A scrubbing deck trails from the frame on parallel links, two on each side. One hanger per side holds their front pivots.

Measured from the platform's underside, to which it is welded, and from the machine's middle:

- Two M8 shoulder screws, one above the other, 61 and 107 down.
- The links' bushes run against a face 148 out. A plate's edge stands 140 out and may be touched.
- A steering part sweeps past at 113 or more below the platform, on a radius of 167 about an upright axis on the machine's middle line, 116 ahead of the screws.
- If the deck catches on a threshold, 800 N pulls fore or aft at the lower screw. Turning on the spot drags it sideways with 100 N.
- Wet, salty surroundings.
- 400 a year.

The two faces leave 8 mm, so I use 8 mm S235 plate, laser-cut, with the M8 threads tapped straight into it. It is powder coated with the frame after welding.

The plate tapers down to 32 mm at its lower end, which keeps it outside the steering's sweep. Its front edge slants forward on the way up, so the welded foot grows to 86 mm, where the moment is largest.

The threshold load gives 800 × 107 = 86 N m at the foot. Across 8 × 86 that is 9 MPa. Sideways the plate is thin, but 100 N makes only 10.7 N m, or 12 MPa. Both are far below the steel's 235, so it needs no rib.

The part in CadQuery (millimetres):

```python
"""Link hanger, drawn flat: x runs aft from the screws, y up from the floor. The platform's underside lies at y = 375."""

import cadquery as cq

FLOOR_Z, FLOOR_T = 380, 5
UNDER_Z = FLOOR_Z - FLOOR_T
DECK_LIFT = 80
LINK_T = 8
DECK_PINS = (228, 274)

pins = [(0, z + DECK_LIFT / 2) for z in DECK_PINS]

result = (
    cq.Workplane("XY")
    .polyline([(-16, pins[0][1] - 16), (16, pins[0][1] - 16), (16, UNDER_Z), (-70, UNDER_Z), (-70, 320)])
    .close()
    .extrude(LINK_T)
    .edges("|Z").edges("<Y").fillet(12)
    .edges("|Z").edges("<X").edges("<Y").fillet(10)
    .faces(">Z").workplane(origin=(0, 0, 0))
    .pushPoints(pins)
    .hole(8)
)
```
